This part closes a small lift gearbox and holds the rear ends of its shafts. Origin: the crank's axis (x, z); plane P is where the gearbox's four posts end, with the gears in front.

- Posts for 2 mm screws: (-10, -10.1), (13.5, 7.4), (19, -22.9), (-7, -38.6).
- Shafts, 1.5 mm (ISO 2338, 16 mm long, ±0.5), at nominal length ending 0.45 mm behind P: (11.5, -4.9) and (11.5, -15.9). Their gears end 6.25 and 5.75 mm in front of P and must not drift back.
- Crank journal at the origin, 6.4 mm, to 2.65 mm behind P; 41 N at worst.
- The motor's flat lies in P, x -14 to 6, around z -23, and needs holding down. Its end cap, on to x -19, lies 0.5 mm further forward.
- Two leaf switches behind: screws at (-16.3, -3.9) and (16.75, -0.7), pegs of 1.4 mm at (-17.4, 0) and (16.75, -4.8).
- Room: x ±23.8, z -44 to 11.9, less screw posts in both upper corners (beyond x ±18, above z 6.3).
- 100,000 a year.

The posts and the motor's flat share one plane, so the cover is a flat ABS plate, 1.4 mm thick, moulded with bosses on both sides. Screwed down, it also clamps the motor: two ribs 0.2 mm high lie across the flat, at x -10 and 2, and the plate bends a little to take them up. A plain plate would only just meet the flat, and a motor 0.1 mm thin would have 0.1 mm of play; under the ribs it is still pressed.

The two shaft bosses are 3.8 mm in diameter and reach forwards to 0.2 mm from their gears. They stop the gears drifting and support the shafts close to the load. Their bores are 1.55 mm and blind, and end 1.1 mm behind P. A shaft 0.5 mm over length reaches 0.95 mm behind P, so a bore that ended at 0.5 mm would let it hold the cover 0.45 mm off its posts. The plate alone would leave 0.3 mm behind the bores; a pad 3.8 mm in diameter and 0.6 mm high behind each makes that 0.9 mm.

The crank's journal needs more length than the plate gives. A boss behind it makes 2.45 mm of bearing, so 41 N on 6.4 x 2.45 mm is 2.6 MPa. The bore is 6.6 mm.

Each switch sits on a peg hole and one screw, so it cannot turn. The screw bosses go 3 mm forwards to give the thread depth. The upper corners are cut back round the column's screw posts.

CAD program (FreeCAD, mm):

```python
"""Lift cover. The crank's axis lies at x = 0, z = 68, and plane P at y = -8.95; the gears are toward -y."""

import FreeCAD as App
import Part
from FreeCAD import Vector
from math import cos, radians, sin, sqrt, tan

DRAFT = 1
PILOT_D = 1.6
CLEAR_D = 2.2
BOSS_D = 4.2
MOTOR_FLATS = [15.1]  # thickness over the can's flats; none if it is round
LIMIT_L = 5.5
LIMIT_EAR = (-3.4, -LIMIT_L / 2)
LIMIT_PEG = (0.7, -LIMIT_L / 2)
LIMIT_PEG_D = 1.4
MODULE = 0.5
PINION_Z, WHEEL_Z, WORM_WHEEL_Z, CRANK_GEAR_Z = 9, 35, 16, 41
FACE_W = 2.5
PINION_W = 3.8
NUB_H = 0.2
SHAFT_D = 1.5
STAGE = MODULE * (PINION_Z + WHEEL_Z) / 2
CRANK = (0, 68)
WORM_X = 11.5
WORM_PITCH_D = 6
WORM_L = 7
WORM_END = 1.5
WORM_WHEEL_W = 3
IDLER = (WORM_X, CRANK[1] - sqrt((MODULE * (PINION_Z + CRANK_GEAR_Z) / 2) ** 2 - WORM_X ** 2))
WORM_WHEEL = (WORM_X, IDLER[1] - STAGE)
MOTOR_Y = -16.5
MOTOR_Z = WORM_WHEEL[1] - (MODULE * WORM_WHEEL_Z + WORM_PITCH_D) / 2
LIFT_GEARS_Y = -21.7
COVER_Y, COVER_T = MOTOR_Y + MOTOR_FLATS[0] / 2, 1.4
COVER_SCREWS = [(-10, 57.9), (13.5, 75.4), (WORM_X + WORM_L / 2 + WORM_END + 2.5, MOTOR_Z), (-7, 29.4)]  # the third one's post keeps the worm on its shaft
COVER = [(-20.5, 33), (-10, 26.5), (-4.2, 26.5), (1, 33), (22.6, 40), (22.6, 70), (17, 73), (17, 79.3), (-16.5, 79.3), (-16.5, 73), (-20.5, 70.5)]
CAM_Y = -9.5
CAM_JOURNAL_D = 6.4
CAM_JOURNAL_L = 3.2
LIMIT_WAYS = (106, 270)
LIMIT_OFF = 4.1
LIMIT_AT = 14


def polar(centre, radius, angle):
    return centre[0] + radius * cos(radians(angle)), centre[1] + radius * sin(radians(angle))


LIMIT_ROOTS = [polar(polar(CRANK, LIMIT_OFF, way), LIMIT_AT, way + 90) for way in LIMIT_WAYS]
LIMIT_SCREWS, LIMIT_PEGS = ([polar(polar(root, x, way), y, way - 90) for root, way in zip(LIMIT_ROOTS, LIMIT_WAYS)] for x, y in (LIMIT_EAR, LIMIT_PEG))


def plate(points, start, end, r):
    corners = [Vector(x, start, z) for x, z in points]
    solid = Part.Face(Part.makePolygon(corners + corners[:1])).extrude(Vector(0, end - start, 0))
    upright = [e for e in solid.Edges if abs(e.Vertexes[0].Y - e.Vertexes[-1].Y) > (end - start) / 2]
    return solid.makeFillet(r, upright)


def boss(d, at, start, end):
    """A round boss along y; it narrows from start to end by the draft."""
    length = abs(end - start)
    way = Vector(0, 1 if end > start else -1, 0)
    return Part.makeCone(d / 2, d / 2 - length * tan(radians(DRAFT)), length, Vector(at[0], start, at[1]), way)


def holes(d, places, start, end):
    low, high = min(start, end), max(start, end)
    return [Part.makeCylinder(d / 2, high - low, Vector(x, low, z), Vector(0, 1, 0)) for x, z in places]


def make_lift_cover():
    back = COVER_Y + COVER_T
    cover = plate(COVER, COVER_Y, back, 1.5)
    pads, pockets = [], []
    for pin, width in ((IDLER, FACE_W), (WORM_WHEEL, WORM_WHEEL_W)):
        gear_end = LIFT_GEARS_Y + NUB_H + PINION_W + width
        pads.append(boss(BOSS_D - 0.4, pin, COVER_Y, gear_end + 0.2))
        pads.append(boss(BOSS_D - 0.4, pin, back, back + 0.6))  # it thickens the floor behind the bore
        pockets += holes(SHAFT_D + 0.05, [pin], gear_end, COVER_Y + 1.1)  # deep enough for a shaft 0.5 over length
    pads += [Part.makeBox(1.2, 0.2, 12, Vector(x - 0.6, COVER_Y - 0.2, MOTOR_Z - 6)) for x in (-10, 2)]  # they press on the motor's flat
    pads.append(boss(CAM_JOURNAL_D + 2.8, CRANK, back, CAM_Y + CAM_JOURNAL_L - 0.2))
    pockets += holes(CAM_JOURNAL_D + 0.2, [CRANK], COVER_Y, CAM_Y + CAM_JOURNAL_L)
    pockets += holes(LIMIT_PEG_D + 0.1, LIMIT_PEGS, COVER_Y, back)
    pads += [boss(BOSS_D, at, COVER_Y, COVER_Y - 3) for at in LIMIT_SCREWS]
    pockets += holes(PILOT_D, LIMIT_SCREWS, back, COVER_Y - 3)
    pockets += holes(CLEAR_D, COVER_SCREWS, COVER_Y, back)
    return cover.multiFuse(pads).removeSplitter().cut(pockets).removeSplitter()


result = make_lift_cover()
Part.show(result)
```
